This part is the lower end of a stand that holds a small robot arm over a work table. Measured from the centre of its underside, the table offers four M12 threads at x ±95, y ±70 mm and two 8 mm dowels at x ±98, y 0, which stand 7 mm proud; their spacing may be half a millimetre off, and any stand must fit any table. A steel column, 152.4 mm square with a 4.76 mm wall, stands centred on top, and the moving arm brings up to 500 N m of tilt and 350 N m of twist, indoors, on 200 stands a year.

The foot has to spread the column's load to four bolts and place the stand without a fight between two dowels. It is laser-cut from 15.88 mm S235 plate, which welds directly to the column and is then milled to 15 mm. At 224 x 174 mm it leaves 17 mm from each bolt's centre to the edges, and nearly 10 mm between an 18 mm bolt head and the column for the weld. Tilt puts about 500 / 0.14 = 3.6 kN on a pair of bolts, little for M12.

One dowel enters an 8.02 mm hole that fixes the position. The other enters a slot, 10 x 8.04 mm, that points at the hole and only stops rotation, so a spacing error of half a millimetre does no harm. Both seats are blind, 8.5 mm deep for 7 mm of dowel, with 0.5 mm chamfers. They are machined after welding, since the weld's heat moves the plate.

The part in build123d (millimetres):

```python
"""Pedestal foot."""

import math
from build123d import *

def corners(dx, dy, x=0, y=0):
    return [(x + i * dx, y + j * dy) for i in (-1, 1) for j in (-1, 1)]


CLEAR = {3: 3.4, 4: 4.5, 5: 5.5, 6: 6.6, 8: 9, 12: 13.5}
LEAD_IN = 0.5
CENTRE = [(0, 0)]
PEDESTAL_W = 224
PEDESTAL_T = 15
PEDESTAL_BACK = 325
PEDESTAL_FOOT_L = 174
COLUMN_Y = PEDESTAL_BACK - PEDESTAL_FOOT_L / 2
PEDESTAL_BOLTS, PEDESTAL_PINS = corners(95, 70, y=COLUMN_Y), [(x, COLUMN_Y) for x in (-98, 98)]
PIN_SLIP = 8.02
PIN_SOCKET = 8.5
PIN_SLOT_L, PIN_SLOT_W = 10, 8.04  # the second dowel of each pair enters a slot that points at the first
EDGE_R = 2


def boss(d, z0, z1, spots=CENTRE, plane=Plane.XY, mode=Mode.ADD):
    with Locations(*[plane.location * Pos(x, y, (z0 + z1) / 2) for x, y in spots]):
        Cylinder(d / 2, abs(z1 - z0), mode=mode)


def bore(d, z0, z1, spots=CENTRE, plane=Plane.XY):
    boss(d, z0, z1, spots, plane, Mode.SUBTRACT)


def dowel_hole(d, face, depth, spots):
    """Blind reamed holes that end in the drill's point."""
    way = round(math.copysign(1, depth))
    bore(d, face, face + depth, spots)
    with Locations(*[(x, y, face + depth + way * 0.15 * d) for x, y in spots]):
        Cone(*(d / 2, 0.1)[::way], 0.3 * d, mode=Mode.SUBTRACT)
    lead_in(d, face, -way, spots)


def dowel_slot(spot, margin=0):
    with BuildSketch() as outline:
        with Locations(spot):
            SlotOverall(PIN_SLOT_L + 2 * margin, PIN_SLOT_W + 2 * margin)
    return outline.sketch


def dowel_sockets(hole, slot):
    """In an underside, a reamed hole that places the piece and a slot that only clocks it."""
    dowel_hole(PIN_SLIP, 0, PIN_SOCKET, [hole])
    pocket(dowel_slot(slot), 0, PIN_SOCKET)
    pocket(dowel_slot(slot, LEAD_IN), 0, LEAD_IN, 45)


def lead_in(d, face, way, spots=CENTRE, plane=Plane.XY):
    """A chamfer at the mouth of a bore that opens upward (way 1) or downward (-1)."""
    with Locations(*[plane.location * Pos(x, y, face - way * LEAD_IN / 2) for x, y in spots]):
        Cone(*(d / 2, d / 2 + LEAD_IN)[::way], LEAD_IN, mode=Mode.SUBTRACT)


def patch(x0, x1, y0, y1, radius=0, mode=Mode.ADD):
    """A rectangle by its edges, in the sketch that is being built."""
    with Locations(((x0 + x1) / 2, (y0 + y1) / 2)):
        if radius:
            RectangleRounded(abs(x1 - x0), abs(y1 - y0), radius, mode=mode)
        else:
            Rectangle(abs(x1 - x0), abs(y1 - y0), mode=mode)


def oblong(x0, x1, y0, y1, radius=0):
    with BuildSketch() as outline:
        patch(x0, x1, y0, y1, radius)
    return outline.sketch


def centred(length, width, radius=0, x=0, y=0):
    return oblong(x - length / 2, x + length / 2, y - width / 2, y + width / 2, radius)


def pad(outline, z0, z1, draft=0, plane=Plane.XY, mode=Mode.ADD, end_r=0):
    """An outline extruded from z0 to z1; with draft it narrows on the way, and end_r rounds its far edge."""
    for face in outline.faces():
        start = face if face.normal_at().Z * (z1 - z0) > 0 else -face
        with BuildPart(mode=Mode.PRIVATE) as lump:
            extrude(Pos(0, 0, z0) * start, abs(z1 - z0), taper=draft)
            if end_r:
                fillet(lump.edges().group_by(Axis.Z)[-1 if z1 > z0 else 0], end_r)
        add(plane.location * lump.part, mode=mode)


def pocket(outline, z0, z1, draft=0, plane=Plane.XY, end_r=0):
    pad(outline, z0, z1, draft, plane, Mode.SUBTRACT, end_r)


with BuildPart() as foot:
    pad(centred(PEDESTAL_W, PEDESTAL_FOOT_L, EDGE_R), 0, PEDESTAL_T)
    bore(CLEAR[12], 0, PEDESTAL_T, [(x, y - COLUMN_Y) for x, y in PEDESTAL_BOLTS])
    dowel_sockets(*[(x, y - COLUMN_Y) for x, y in PEDESTAL_PINS])

result = foot.part
```
